Needed: 8,000 small pinions a year, one for each motor of a robot car. Each carries the motor's torque into the first gear stage.
- The motor shaft is 2 mm with one flat, 0.7 mm from its centre. The flat starts 5.8 mm from the motor's face and ends at 9.5 mm.
- The mating crown gear has 33 teeth of module 0.5 at 20°, on a ring from 8 to 9 mm radius. The ratio should be close to 3.3.
- The pinion is on the shaft before the motor is fitted, and passes with it through a 6.6 mm hole.
- It runs at about 14,000 rpm and stalls at about 2 mN m.
- It gets a little grease and no other care.

A ratio of 3.3 against 33 teeth asks for 10. So few teeth are undercut at 20°, and a profile shift of 0.25 reduces that. The tips then measure 6.25 mm, which still passes the 6.6 mm hole.

Acetal runs quietly with little grease and moulds to this size. The load is small: 2 mN m at 2.5 mm is 0.8 N. On the crown's 1 mm ring, with a form factor of 0.2 for ten teeth, that gives about 8 MPa in a tooth.

A light press on a round shaft would leave the torque to friction, so the bore is D-shaped and the shaft's flat drives it. At 1.95 mm on a 2 mm shaft, the press only keeps the pinion in place. About 1 mm of material remains between bore and tooth roots.

The pinion is 4 mm long. Both mouths have a 0.3 mm lead-in, and the inner one also clears the step where the flat begins.

The part in CadQuery (millimetres):

```python
"""Motor pinion. The shaft's flat drives it; the light press only keeps it against the flat's shoulder.
z = 0 is the end toward the motor, 5.5 mm from the motor's face."""

import math
import cadquery as cq

LEAD_IN = 0.3
PIN_BORE = 1.95
MODULE = 0.5
BACKLASH = 0.1
PRESSURE_ANGLE = 20
LONG_ADDENDUM = 1.1  # in modules; the pinion's roots are deep enough for a mate with teeth this long
TIP_CLEARANCE, ROOT_FILLET = 0.25, 0.3  # in modules
PINION_TEETH = 10
PINION_SHIFT = 0.25
PINION_W = 4
PINION_FLAT = 0.7


def lead_in(d, z, way=1):
    """The chamfer on the mouth, at z, of a bore that runs up or down from there."""
    return cq.Workplane(obj=cq.Solid.makeCone(d / 2 + LEAD_IN, d / 2, LEAD_IN, cq.Vector(0, 0, z), cq.Vector(0, 0, way)))


def involute(angle):
    return math.tan(angle) - angle


def half_tooth(teeth, shift, r, module=MODULE):
    """Half the angle that a tooth covers at radius r."""
    alpha = math.radians(PRESSURE_ANGLE)
    pitch_r = module * teeth / 2
    thick = module * (math.pi / 2 + 2 * shift * math.tan(alpha)) - BACKLASH / 2
    return thick / (2 * pitch_r) + involute(alpha) - involute(math.acos(min(1, pitch_r * math.cos(alpha) / r)))


def spur_gear(teeth, shift, width, module=MODULE):
    """A spur gear with rounded roots and a tooth on +x."""
    pitch_r = module * teeth / 2
    addendum, mate = (1, LONG_ADDENDUM) if shift > 0 else (LONG_ADDENDUM, 1)  # longer teeth on the pinions would come to a point
    root, tip = pitch_r + module * (shift - mate - TIP_CLEARANCE), pitch_r + module * (shift + addendum)
    start = pitch_r * math.cos(math.radians(PRESSURE_ANGLE))
    flank = []
    for r in (start, (start + tip) / 2, tip):
        angle = half_tooth(teeth, shift, r, module)
        flank.append((r * math.cos(angle), r * math.sin(angle)))
    foot = tuple(c * (root - 0.2) / start for c in flank[0])
    other = [(x, -y) for x, y in flank]
    tooth = (
        cq.Workplane("XY")
        .moveTo(*foot)
        .lineTo(*flank[0])
        .threePointArc(flank[1], flank[2])
        .lineTo(*other[2])
        .threePointArc(other[1], other[0])
        .lineTo(foot[0], -foot[1])
        .close()
        .extrude(width)
    )
    gear = cq.Workplane("XY").circle(root).extrude(width)
    for i in range(teeth):
        gear = gear.union(tooth.rotate((0, 0, 0), (0, 0, 1), 360 / teeth * i))
    return (
        gear.edges("|Z")
        .filter(lambda e: math.isclose(math.hypot(e.Center().x, e.Center().y), root, abs_tol=1e-3))
        .fillet(ROOT_FILLET * module)
    )


def d_cut(d, flat, length):
    """A round bar with one flat, on -x."""
    beyond = cq.Workplane("XY").box(d, d, length, centered=(False, True, False)).translate((-flat - d, 0, 0))
    return cq.Workplane("XY").circle(d / 2).extrude(length).cut(beyond)


result = (
    spur_gear(PINION_TEETH, PINION_SHIFT, PINION_W)
    .cut(d_cut(PIN_BORE, PINION_FLAT, PINION_W))
    .cut(lead_in(PIN_BORE, 0))
    .cut(lead_in(PIN_BORE, PINION_W, -1))
)
```
